Lower link of a robot's arm, from shoulder to elbow. Heights count from the shoulder's axis; "fore-aft" is square to that axis.

- Shoulder: a flange on the right, 96 mm across, with a 50 mm pilot, and six M8 screws and four 8 mm dowels on an 80 mm circle. The screws enter from the left.
- Inside, behind that flange: an aluminium plate, 112 × 89.6 × 12 mm, bonded to the right wall. The screws' heads sit in it, and it spreads their pull to the tube's corners.
- Elbow block: it starts at 310 mm and is fitted to this part. Four M8 screws on each side, at 252 and 298 mm, 15 mm either side of the middle.
- On the left: a 24 mm grommet at 115 mm, M4 cable mounts at 180 and 255 mm, and a cover with M3 screws 54 mm above and below the axis.
- Peak loads: 637 N·m about the shoulder; 516 N·m of twist with the arm upright.
- Outdoors. 60 a year.

Bending and twist together call for a closed section. I saw it from 60 × 100 × 5 mm box in aluminium 6061-T6, 372 mm long, with the deep side fore-aft; pilot and holes follow on the mill, then anodising. The twist makes only 516,000 / (2 × 55 × 95 × 5) = 10 MPa.

The wall is set by the dowels. They carry the peak torque: 637 / (4 × 0.04) = 4.0 kN each, which on 8 × 5 mm of wall is 100 MPa, against a yield of about 240.

The flange's screws sit inside the tube, so the left wall has six 17 mm holes opposite them. A 13 mm screw head and its key pass through, and the cover closes them. The heel runs 62 mm below the axis to surround the flange. At the top the open tube takes the elbow block, with 9 mm holes in both walls for its screws.

CAD program (CadQuery, mm):

```python
"""Upper arm."""

from math import cos, radians, sin
import cadquery as cq

CLEAR = {3: 3.4, 4: 4.5, 5: 5.5, 6: 6.6, 8: 9, 10: 11}  # ISO 273, medium
LEAD_IN = 0.5
SLIP = 0.02  # play of a seat that slides or is bonded


def polar(radius, angle):
    return radius * cos(radians(angle)), radius * sin(radians(angle))


def circle(diameter, count, start=0):
    return [polar(diameter / 2, start + 360 * k / count) for k in range(count)]


def grid(us, vs):
    return [(u, v) for u in us for v in vs]


DOWEL_D = 8
DOWEL_ANGLES = (60, 120, 240, 300)
FLANGE_BOLTS, FLANGE_PILOT = 80, 50
FOOT = 80
UPPER_ARM = 430
UPPER_TUBE = (60, 100, 5)
ARM_HEEL = 62
ACCESS_D = 17
ACCESS_SCREWS = [(-54, 0), (54, 0)]
NECK_H = 40
NECK_SCREWS = grid((-15, 15), (-12, -58))
UPPER_TUBE_TOP = UPPER_ARM - FOOT - NECK_H
TIES = [(18, 180), (30, 255)]
UPPER_GROMMET = [(12, 115)]
GROMMET_HOLE = 24

width, depth, wall = UPPER_TUBE
half = width / 2
bolts = circle(FLANGE_BOLTS, 6, 30)
dowels = [polar(FLANGE_BOLTS / 2, a) for a in DOWEL_ANGLES]

# Both planes have Y and Z as their axes, and holes run from them towards -X
flange_side = cq.Workplane("YZ", origin=(half, 0, 0))
access_side = cq.Workplane("YZ", origin=(wall - half, 0, 0))

# Box tube
piece = (
    cq.Workplane("XY", origin=(0, 0, -ARM_HEEL))
    .rect(width, depth)
    .extrude(ARM_HEEL + UPPER_TUBE_TOP)
    .edges("|Z")
    .fillet(2)
    .faces(">Z")
    .workplane(origin=(0, 0, UPPER_TUBE_TOP))
    .rect(width - 2 * wall, depth - 2 * wall)
    .cutThruAll()
)

# Gearbox flange: pilot with its lead-in, bolts and dowels
piece = (
    piece.copyWorkplane(flange_side)
    .pushPoints([(0, 0)])
    .hole(FLANGE_PILOT, wall)
    .faces(">X")
    .edges("%CIRCLE")
    .chamfer(LEAD_IN)
    .copyWorkplane(flange_side)
    .pushPoints(bolts)
    .hole(CLEAR[8], wall)
    .copyWorkplane(flange_side)
    .pushPoints(dowels)
    .hole(DOWEL_D + SLIP, wall)
)

# Access holes, cable ties and grommet in the opposite wall
piece = (
    piece.copyWorkplane(access_side)
    .pushPoints(bolts)
    .hole(ACCESS_D, wall)
    .copyWorkplane(access_side)
    .pushPoints([(y, z) for z, y in ACCESS_SCREWS])
    .hole(3, wall)
    .copyWorkplane(access_side)
    .pushPoints(TIES)
    .hole(4, wall)
    .copyWorkplane(access_side)
    .pushPoints(UPPER_GROMMET)
    .hole(GROMMET_HOLE, wall)
)

# Neck screws, through both walls
result = (
    piece.copyWorkplane(flange_side)
    .pushPoints([(y, UPPER_TUBE_TOP + z) for y, z in NECK_SCREWS])
    .hole(CLEAR[8])
)
```
